Between a 40 mm fan and a thin sheet-metal shield goes a 5 mm spacer that supports the sheet and lines up the stack. Datum: stack axis, z = 0 at mid-thickness, z toward the shield, y up.

- Fan: 40 mm square, bore radius 18.85 mm.
- Shield: its air pattern has a radius of 18.5 mm, cut off at x = ±15.5. Two spring leaves, 13.2 mm wide, start at x = ±17 and fold forward at x = ±20. Each pushes back with 25 N.
- Three 2.9 mm screws and a 3.35 mm light pipe pass through on a 32 mm square.
- Fan, shield and the bezel beyond it have 1.9 mm holes at (±17.4, −12.6). Those in the fan are 2.4 mm deep.
- A label runs from the fan's side onto the spacer.
- Any plastic V-0, 60 °C, 100,000 a year.

Support for the two leaves shapes this part. A plain round bore would leave the sheet just inside their roots over air, so the 37.2 mm bore has flats at x = ±15.5, in line with the edge of the air pattern. A slot 1.6 mm wide cores each thick flat. It leaves a rail from x = 18.4 to the outer edge, just behind the fold where the 25 N arrives.

PC-ABS V0 is stiff enough at 60 °C, and a two-plate mould forms the part without slides. The mould parts at mid-thickness, where the outside steps in by 0.15 mm per side. The rear half keeps the full 40 mm, so the label has a flush surface next to the fan.

Two pegs, 1.8 mm across, stand out 2 mm from both faces and line up fan, shield and bezel. They sit only in the lower half, so the spacer cannot go on the fan upside down. The corner holes are 3.5 mm.

The model, in FreeCAD:

```python
"""Spacer."""

import math

import FreeCAD as App
import Part
from FreeCAD import Vector

FAN = 40
HOLE_PITCH, HOLE = 32, 3.5
DRAFT = 0.6
DOWEL_AT, DOWEL_D, DOWEL_L, DOWEL_HOLE = (17.4, 12.6), 1.8, 2, 1.9  # pegs that line up bezel, shield, spacer and fan
SPACER_L, SPACER_R, SPACER_STEP, SPACER_BORE = 5, 4.5, 0.15, 37.2  # its rear half is flush with the fan
LAND_SLOT_X, LAND_SLOT_W, LAND_SLOT_L = 17.6, 1.6, 21  # coring behind the two flats of the bore
GRILLE_W = 31
PLAY = 0.2
CORINGS = [(i * x, j * y) for x, y in (DOWEL_AT, DOWEL_AT[::-1]) for i in (-1, 1) for j in (-1, 1)]
DOWELS = [(i * DOWEL_AT[0], DOWEL_AT[1]) for i in (-1, 1)]

HALF = SPACER_L / 2
FLARE = HALF * math.tan(math.radians(DRAFT))  # growth of each opening from the middle to the end


def peg(length):
    pin = Part.makeCylinder(DOWEL_D / 2, length, Vector(0, 0, -length / 2))
    return pin.makeChamfer(PLAY, [edge for edge in pin.Edges if isinstance(edge.Curve, Part.Circle)])


def bore(z, grow):
    x, r = GRILLE_W / 2 + grow, SPACER_BORE / 2 + grow
    y = math.sqrt(r**2 - x**2)
    a, b, c, d = Vector(x, -y, z), Vector(x, y, z), Vector(-x, y, z), Vector(-x, -y, z)
    return Part.Wire([
        Part.makeLine(a, b),
        Part.Arc(b, Vector(0, r, z), c).toShape(),
        Part.makeLine(c, d),
        Part.Arc(d, Vector(0, -r, z), a).toShape(),
    ])


def joined(arcs):
    """Closed wire of the arcs, with a straight line from each to the next."""
    edges = []
    for arc, following in zip(arcs, arcs[1:] + arcs[:1]):
        edges += [arc, Part.makeLine(arc.Vertexes[-1].Point, following.Vertexes[0].Point)]
    return Part.Wire(edges)


def outline(size, z, shrink):
    c, r = size / 2 - SPACER_R, SPACER_R - shrink
    corners = [(c, c, 0), (-c, c, 90), (-c, -c, 180), (c, -c, 270)]
    return joined([Part.makeCircle(r, Vector(x, y, z), Vector(0, 0, 1), a, a + 90) for x, y, a in corners])


def land_slot(x, z, grow):
    c, r = (LAND_SLOT_L - LAND_SLOT_W) / 2, LAND_SLOT_W / 2 + grow
    ends = [(c, 0), (-c, 180)]
    return joined([Part.makeCircle(r, Vector(x, y, z), Vector(0, 0, 1), a, a + 180) for y, a in ends])


pegs = [(x, -y) for x, y in DOWELS]


def half(size):
    body = Part.makeLoft([outline(size, 0, 0), outline(size, HALF, FLARE)], True, True)
    body = body.cut(Part.makeLoft([bore(0, 0), bore(HALF, FLARE)], True, True))
    for x in (-LAND_SLOT_X, LAND_SLOT_X):
        slot = Part.makeLoft([land_slot(x, 0, 0), land_slot(x, HALF, FLARE)], True, True)
        body = body.cut(slot)
    holes = [
        Part.makeCone(HOLE / 2, HOLE / 2 + FLARE, HALF, Vector(i * HOLE_PITCH / 2, j * HOLE_PITCH / 2, 0))
        for i in (-1, 1)
        for j in (-1, 1)
    ]
    corings = [
        Part.makeCone(DOWEL_HOLE / 2, DOWEL_HOLE / 2 + FLARE, HALF, Vector(x, y, 0))
        for x, y in CORINGS
        if (x, y) not in pegs
    ]
    return body.cut(holes + corings)


spacer = half(FAN - 2 * SPACER_STEP).fuse(half(FAN).mirror(Vector(0, 0, 0), Vector(0, 0, 1)))
for x, y in pegs:
    spacer = spacer.fuse(peg(SPACER_L + 2 * DOWEL_L).translated(Vector(x, y, 0)))

result = spacer.removeSplitter()
Part.show(result)
```
